This piece links a cat toy's push-down post to the power switch beneath it, and keeps the post from being pulled out.

Take the post's lower end as zero, up positive, in mm:
- Post: M6 thread from 0 to 5.0, then a 6.3 stem.
- Shell: a ring round the post, its underside at 9.3. Its 6.6 hole goes on up through the crown, to 14.
- Gear case: a square guide, 6.9 by 6.9, from -7.3 to -2.9. Its front and rear cheeks may take load on their tops, which their draft raises to -2.8 beside the post.
- Switch: a 3 by 2 stem whose top is at -4.3 when free. It makes after 1.0 and bottoms at 2.0. Its body begins at -9.3.

The switch should rest lightly pressed. Hard blows must not reach it: the post can see 50 N up or down, or sideways at its ball, 28 up. The post is screwed in from above, with no access to hold this piece. 200,000 a year.

Two stops shape this part. Upward, a cup 9.6 mm across ends in a brim just under the shell's ring. About 19 mm² of it bears, so a 50 N pull gives 2.6 MPa on average. Downward, a 12.8 flange lands on the guide's cheeks after 1.3 of travel. The switch rests 0.3 in, so it ends at 1.6 and never bottoms.

The nose is square, 6.6 at the flange and 6.5 at its foot. It stays upright in the guide and can't turn while the post is screwed in. A 1.5 web inside it pushes the switch, whose stem stands in a 4.2 hole, out of reach of side loads.

Above the M6 thread the cup widens to 6.4 and takes the post's plain stem, which spares the thread part of the bending. A 50 N side blow on the ball tips the post about the crown and puts 50 × 14 / 21.2 = 33 N on the nose's foot. At the flange, 5.7 higher, that is 188 N mm on a section of 43 mm³, or about 4.4 MPa, which ABS bears easily.

ABS is stiff enough and cheap to mould. The tool parts at the flange, and its threaded core pin unscrews.

The model, in FreeCAD:

```python
"""Plunger. A threaded cup for the post's foot, z = 0, whose brim stops under the shell's eyes. Its square nose stands in the
gear case's guides, which keep it upright and from turning, and pushes the switch; its flange lands before the switch bottoms."""

import FreeCAD as App
import Part
from FreeCAD import Vector
from math import radians, tan

RIB_DRAFT = 0.6
ROOT_R = 0.3  # inside corners of bosses and walls
AXLE_Z = 19.5
EYE_R, EYE_T, EYE_Z, EYE_PITCH = 5.3, 1.2, 56.0, 1.45  # an eye of each half goes round the post
LEAD_IN = 0.3
FIT = 0.1  # gap between mouldings that locate each other
POST_D = 6.3
POST_FOOT_Z = 44.6
POST_THREAD_D = 6.0
POST_THREAD_L = 5.0
POST_TIP_ROOM = 0.6
CUP_D, PLUNGER_FLANGE_D, PLUNGER_WALL = 9.6, 12.8, 1.5
PLUNGER_W, PLUNGER_BORE_D, PLUNGER_FOOT_Z = 6.6, 4.2, 37.4
SWITCH_PRELOAD, BUTTON_TRAVEL = 0.3, 1.3
HIGH_TIE = (5.7, 20.0)
GUIDE_H = 4.4
BOARD_Z = 27.3
BOARD_T = 1.0
BOARD_TOP = BOARD_Z + BOARD_T
SWITCH_H = 12.0


def slope(length, angle=RIB_DRAFT):
    return abs(length) * tan(radians(angle))


def peg(d, root, tip):
    """A round boss or cored hole along Z: d across at its tip, and wider by its draft at its root."""
    return Part.makeCone(d / 2, d / 2 + slope(root - tip), abs(root - tip), Vector(0, 0, tip), Vector(0, 0, root - tip))


def rib(width, height, root, tip):
    """A rib along Z: width by height at its tip, and thicker by its draft at its root."""
    grow = 2 * slope(root - tip)
    wires = []
    for w, h, z in ((width, height, tip), (width + grow, height + grow, root)):
        x, y = w / 2, h / 2
        wires.append(Part.makePolygon([
            Vector(-x, -y, z), Vector(x, -y, z), Vector(x, y, z), Vector(-x, y, z), Vector(-x, -y, z)]))
    return Part.makeLoft(wires, True, True)


def lead_in(d, mouth, inward, size=LEAD_IN):
    """A chamfer at the mouth of a bore that runs from z = mouth the way of inward."""
    return Part.makeCone(d / 2 + size, d / 2 - size, 2 * size, Vector(0, 0, mouth), Vector(0, 0, inward))


def plunger_flange_z():
    """The flange's underside, one travel above the guide's cheeks, whose tops rise with their draft.
    HIGH_TIE[1] is the height of the guide's middle above the wheels' axle."""
    return AXLE_Z + HIGH_TIE[1] + GUIDE_H / 2 + slope(PLUNGER_FLANGE_D / 2 + PLUNGER_W / 2) + BUTTON_TRAVEL - POST_FOOT_Z


brim = EYE_Z - EYE_PITCH - EYE_T / 2 - slope(EYE_R + CUP_D / 2 - 4 * LEAD_IN) - POST_FOOT_Z
foot, under, web = PLUNGER_FOOT_Z - POST_FOOT_Z, plunger_flange_z(), BOARD_TOP + SWITCH_H - SWITCH_PRELOAD - POST_FOOT_Z
over, nose = under + PLUNGER_WALL, PLUNGER_W - 2 * slope(under - foot)

plunger = rib(nose, nose, under, foot)
plunger = plunger.makeChamfer(0.4, [e for e in plunger.Edges if e.CenterOfMass.z < foot + 0.01])

flange = Part.makeCylinder(PLUNGER_FLANGE_D / 2, PLUNGER_WALL, Vector(0, 0, under))
cup = Part.makeCone(CUP_D / 2 + slope(brim - over), CUP_D / 2, brim - LEAD_IN - over, Vector(0, 0, over))
cup_edge = Part.makeCone(CUP_D / 2, CUP_D / 2 - LEAD_IN, LEAD_IN, Vector(0, 0, brim - LEAD_IN))
body = flange.fuse(cup).fuse(cup_edge).removeSplitter()
cup_root = [
    e for e in body.Edges
    if isinstance(e.Curve, Part.Circle) and abs(e.Curve.Center.z - over) < 0.01 and e.Curve.Radius < PLUNGER_FLANGE_D / 2 - 0.1]
body = body.makeFillet(2 * ROOT_R, cup_root)
plunger = plunger.fuse(body).removeSplitter()

for bore in (
    peg(POST_D + FIT, brim, POST_THREAD_L),
    lead_in(POST_D + 2 * FIT, brim, -1, 0.5),
    peg(POST_THREAD_D - FIT / 2, POST_THREAD_L, -POST_TIP_ROOM),
    peg(PLUNGER_BORE_D, -POST_TIP_ROOM, web + PLUNGER_WALL),
    peg(PLUNGER_BORE_D, foot, web),
):
    plunger = plunger.cut(bore)

result = plunger.removeSplitter()
Part.show(result)
```
